For the display dummy on our drone we want an open, framed ridge along the top, so that its outline reads from across a hall. It does no work and must stay solid, with no cavity that could hold anything.

The dummy's flat top is made of two foam bodies that meet in a line across it. Take the middle of that line as datum. The front body's top reaches 58 mm ahead and is 66 mm wide, with rounded front corners; a few millimetres of overhang there do no harm. Behind the line, a round boss begins at 56 mm. Keep the ridge under 25 mm high.

It will be glued on, lifted by careless hands now and then, and used mostly indoors. 20,000 a year.

Nothing loads this piece but handling, and weight on top of the aircraft is unwelcome, so it is solid moulded foam.

It is one side profile carried straight across a width of 32 mm. That keeps the mould simple: it parts along the ridge's middle, and each half draws sideways.

The foot is 105 mm long, from 59 mm ahead of the joint to 46 mm behind. It lies across both foam bodies and hides part of their joint. It stops 10 mm short of the boss and overhangs the front edge by 1 mm on the centre line.

From 3 mm at the ends the profile rises to just under 19 mm. A four-sided window goes right through from side to side, which gives the framed look and, being open at both ends, can't hold anything. Under it 5 mm of foam remain as a continuous base for the glue.

The part in CadQuery (millimetres):

```python
"""Dummy crest. The brief's datum, the middle of the joint line, lies at (0, -54, 499); ahead is -y and up is +z."""

import cadquery as cq

DUMMY_TOP = 499

top = DUMMY_TOP
crest = (
    cq.Workplane("YZ", origin=(-16, 0, 0))
    .polyline([(-113, top), (-8, top), (-8, top + 3), (-42, top + 19), (-78, top + 15), (-113, top + 3)])
    .close()
    .extrude(32)
)
crest = crest.edges(cq.selectors.NearestToPointSelector((0, -42, top + 19))).fillet(12)
crest = crest.edges(cq.selectors.NearestToPointSelector((0, -78, top + 15))).fillet(60)

window = (
    cq.Workplane("YZ", origin=(-16, 0, 0))
    .polyline([(-58, top + 5), (-24, top + 5), (-44, top + 14), (-66, top + 12)])
    .close()
    .extrude(32)
    .edges("|X")
    .fillet(1.5)
)

result = crest.cut(window)
```
